Two upright plates hang the guide tubes of a bin gripper from its top plate, and 40 are needed a year. Measured from the plate's middle at tube height, two 80 mm square tubes with 7.5 mm corners lie 150 mm to each side, and the top plate, 430 mm long, lies 58 mm above. An air cylinder stands on the outer face at the middle, with a 45 mm collar 4 mm high and four M8 threads, 18 mm deep, on a 56.5 mm square. Each plate carries about 4 kN down from the tubes and 1.9 kN from the cylinder. The gripper works over water and is hosed down.

I let the tubes pass through the plate instead of welding them to its faces, so the load rests in the steel and the weld only fixes it. The windows have the tubes' corner radius and are 0.4 mm larger than the widest tube, which leaves it 0.2 mm a side for threading in. Tube of this size may come up to 0.8 mm wider than 80 mm, and windows of 80.4 mm would then be up to 0.4 mm too small. So they are drawn at 81.2 mm, which takes any such tube. An 80 mm tube would have 0.6 mm a side there, more than the weld needs, so the tubes are measured before the plates are cut, and `GUIDE_WIDEST` in the program is set to the widest of them.

The plate reaches 65 mm below the tubes' axis, so 24.4 mm of steel remain under each window of 81.2 mm, and more under a smaller one. Half the load there, 2 kN over an 81.2 mm span, gives 20 N m, and at 12 mm thickness about 17 MPa. The 12 mm also suit M8 x 25 screws, which reach 13 mm into the cylinder.

The length matches the top plate, 430 mm, for one straight weld. A 45.4 mm hole centres the cylinder's collar. Everything lies in one plane, so the laser cuts it from stainless 304.

The model, in FreeCAD:

```python
"""Head web."""

import FreeCAD as App
import Part
from FreeCAD import Vector

CLEAR = {4: 4.5, 5: 5.5, 6: 6.6, 8: 9, 10: 11, 12: 13.5, 14: 15.5, 16: 17.5, 20: 22}
EDGE_BREAK, OPENING = 0.3, 40  # brushed onto sawn ends, onto plates that are too large to tumble, and into their openings from this width
CORNER = 1.5  # outer corner radius of a box section, in walls
GUIDE = (80, 80, 5)
GUIDE_WIDEST = 80.8  # the widest that such a tube may come; before cutting, set it to the widest tube as measured
GUIDE_Y = 150
WEB = (430, 123, 12)
WEB_BELOW = 65
CYLINDERS = {63: (75, 121, 40, 56.5, 45), 50: (65, 106, 33, 46.5, 40)}  # ISO 15552: side, length less stroke, cap, screw square, collar


def square(a, b=None):
    return [(i * a / 2, j * (b or a) / 2) for i in (-1, 1) for j in (-1, 1)]


def holes(plate, diameter, *points):
    """Round holes through the plate."""
    return plate.cut([Part.makeCylinder(diameter / 2, WEB[2], Vector(x, y, -WEB[2] / 2)) for x, y in points])


def break_edges(plate, opening=OPENING):
    """On both faces of a flat plate: its outline and its openings, but not the holes for screws and pins."""
    faces = [face for face in plate.Faces if abs(face.normalAt(0, 0).z) > 0.999]
    wires = [wire for face in faces for wire in face.Wires
             if wire.isSame(face.OuterWire) or wire.BoundBox.XLength >= opening]
    return plate.makeChamfer(EDGE_BREAK, [edge for wire in wires for edge in wire.Edges])


def corner_r(wall):
    return CORNER * wall


a = WEB[0] / 2
_, _, _, screws, collar = CYLINDERS[63]
plate = Part.makeBox(*WEB, Vector(-a, -WEB_BELOW, -WEB[2] / 2))

side = GUIDE_WIDEST + 0.4
guide = Part.makeBox(side, side, WEB[2], Vector(-side / 2, -side / 2, -WEB[2] / 2))
guide = guide.makeFillet(corner_r(GUIDE[2]), [e for e in guide.Edges if e.BoundBox.ZLength > WEB[2] / 2])
plate = plate.cut([guide.translated(Vector(x, 0, 0)) for x in (-GUIDE_Y, GUIDE_Y)])

plate = holes(plate, collar + 0.4, (0, 0))
plate = holes(plate, CLEAR[8], *square(screws))
plate = break_edges(plate)

result = plate
Part.show(result)
```
